A compound gear in a small servo turns freely on a fixed pin. This part is its small gear and its bearing. Heights run from the underside of the large gear, in mm.

1. Pin: hardened steel, 1.19 diameter.
2. The large gear is 0.9 thick with a 2.80 bore, aluminium, and must be carried without slipping at 16 mN m.
3. The part drives a wheel at 6.45 centres: 34 teeth, module 0.3, 20°, shift -0.48, lying between 1.35 and 2.65.
4. Reduction there: 3.7 to 3.9.
5. Along the pin there is a brass thrust face at -0.05 and another gear's end at 3.0.
6. Up to 4,800 rpm, reversing, greased.

We need 50,000 a year, with little mass.

Nine teeth give 34/9 = 3.78. A shift of +0.48 is just above the 0.47 that avoids undercut, and it balances the driven wheel's shift at 6.45 centres. The tips are turned down to 3.46 so that they are not left sharp.

The teeth run the whole 2.9 length. Over the lowest 0.9 they are turned to finish at 2.83, which makes a stub that bites into the 2.80 bore like a knurl. The step above it seats the large gear. No key or adhesive is needed, and the hob can run straight through.

The bore is reamed to finish at 1.21 after anodising. Pressing may close it by 0.01, and the pin still has 0.01 of play. Between bore and tooth root 0.51 of metal remains.

Tooth load is 16 / 1.35 = 12 N, light enough for 7075. Hard anodising protects flanks and bore. It adds 0.0125 to each surface, so the bore must be reamed to 1.235 and the stub turned to 2.805 beforehand. A bore reamed straight to 1.21 would end at 1.185 and not take the pin. The tooth flanks are drawn as hobbed, before the coat. Small chamfers ease the pin and the press.

The model, in CadQuery:

```python
"""First pinion."""

from math import acos, atan, cos, hypot, pi, radians, sin, tan
import cadquery as cq


class Gear:
    def __init__(self, module, teeth, shift, backlash, tip_d):
        self.module = module
        self.teeth = teeth
        self.shift = shift
        self.backlash = backlash
        self.tip_d = tip_d

    @property
    def pitch_r(self):
        return self.module * self.teeth / 2

    @property
    def tip_r(self):
        return self.tip_d / 2

    @property
    def root_r(self):
        return self.pitch_r + self.module * (self.shift - DEDENDUM)


PINION_1 = Gear(0.3, 9, 0.48, 0.03, 3.46)
PRESSURE_ANGLE, DEDENDUM, HOB_TIP_R = 20, 1.25, 0.38  # ISO 53 rack, in modules
GEAR_CHAMFER = 0.15
STUB_PRESS = 0.03
BORE_CHAMFER = 0.1
PINION_BORE = 1.21  # reamed and anodised; pressing its wheel on closes it by up to 0.01
WHEEL_1_H = 0.9
PINION_1_H = 2.9
STUB_1_D = 2.8


def turned(points):
    """A body of revolution about an upright axis, from its (radius, z) corners."""
    return cq.Workplane("XZ").polyline(points).close().revolve(360, (0, 0, 0), (0, 1, 0))


def polar(r, angle):
    return r * cos(angle), r * sin(angle)


def tooth_flank(gear):
    """(radius, half angle) up one side of a tooth: the fillet that the hob's round tip leaves, then the involute."""
    alpha, pitch_r, corner = radians(PRESSURE_ANGLE), gear.pitch_r, HOB_TIP_R * gear.module
    thickness = gear.module * (pi / 2 + 2 * gear.shift * tan(alpha)) - gear.backlash
    corner_depth = pitch_r - gear.root_r - corner
    corner_aside = thickness / 2 + corner_depth * tan(alpha) + corner / cos(alpha)
    flank = []
    for slope in (pi / 2 - (pi / 2 - alpha) * share for share in (0, 0.35, 0.6, 0.8, 1)):
        depth = corner_depth + corner * sin(slope)
        ahead = depth / tan(slope)
        flank.append((hypot(ahead, pitch_r - depth), (corner_aside - corner * cos(slope) + ahead) / pitch_r - atan(ahead / (pitch_r - depth))))
    foot_r = flank[-1][0]
    for r in (foot_r + (gear.tip_r - foot_r) * k / 5 for k in range(1, 6)):
        at_r = acos(pitch_r * cos(alpha) / r)
        flank.append((r, thickness / (2 * pitch_r) + (tan(alpha) - alpha) - (tan(at_r) - at_r)))
    return flank


def tooth_outline(gear):
    """Hobbed teeth, the first on +X."""
    flank, step = tooth_flank(gear), 2 * pi / gear.teeth
    outline = cq.Workplane("XY").moveTo(*polar(flank[0][0], -flank[0][1]))
    for a in (tooth * step for tooth in range(gear.teeth)):
        rising = [polar(r, a - half) for r, half in flank]
        falling = [polar(r, a + half) for r, half in reversed(flank)]
        outline = (
            outline.spline(rising[1:], includeCurrent=True)
            .threePointArc(polar(gear.tip_r, a), falling[0])
            .spline(falling[1:], includeCurrent=True)
            .threePointArc(polar(gear.root_r, a + step / 2), polar(gear.root_r, a + step - flank[0][1]))
        )
    return outline.close()


gear = PINION_1
bore = PINION_BORE
length = PINION_1_H
stub_d = STUB_1_D
stub_l = WHEEL_1_H

stub_r, bore_r, c = (stub_d + STUB_PRESS) / 2, bore / 2, BORE_CHAMFER
blank = [(bore_r, c), (bore_r + c, 0), (stub_r - GEAR_CHAMFER, 0), (stub_r, GEAR_CHAMFER), (stub_r, stub_l),
         (2 * stub_r, stub_l), (2 * stub_r, length), (bore_r + c, length), (bore_r, length - c)]

result = tooth_outline(gear).extrude(length).intersect(turned(blank))
```
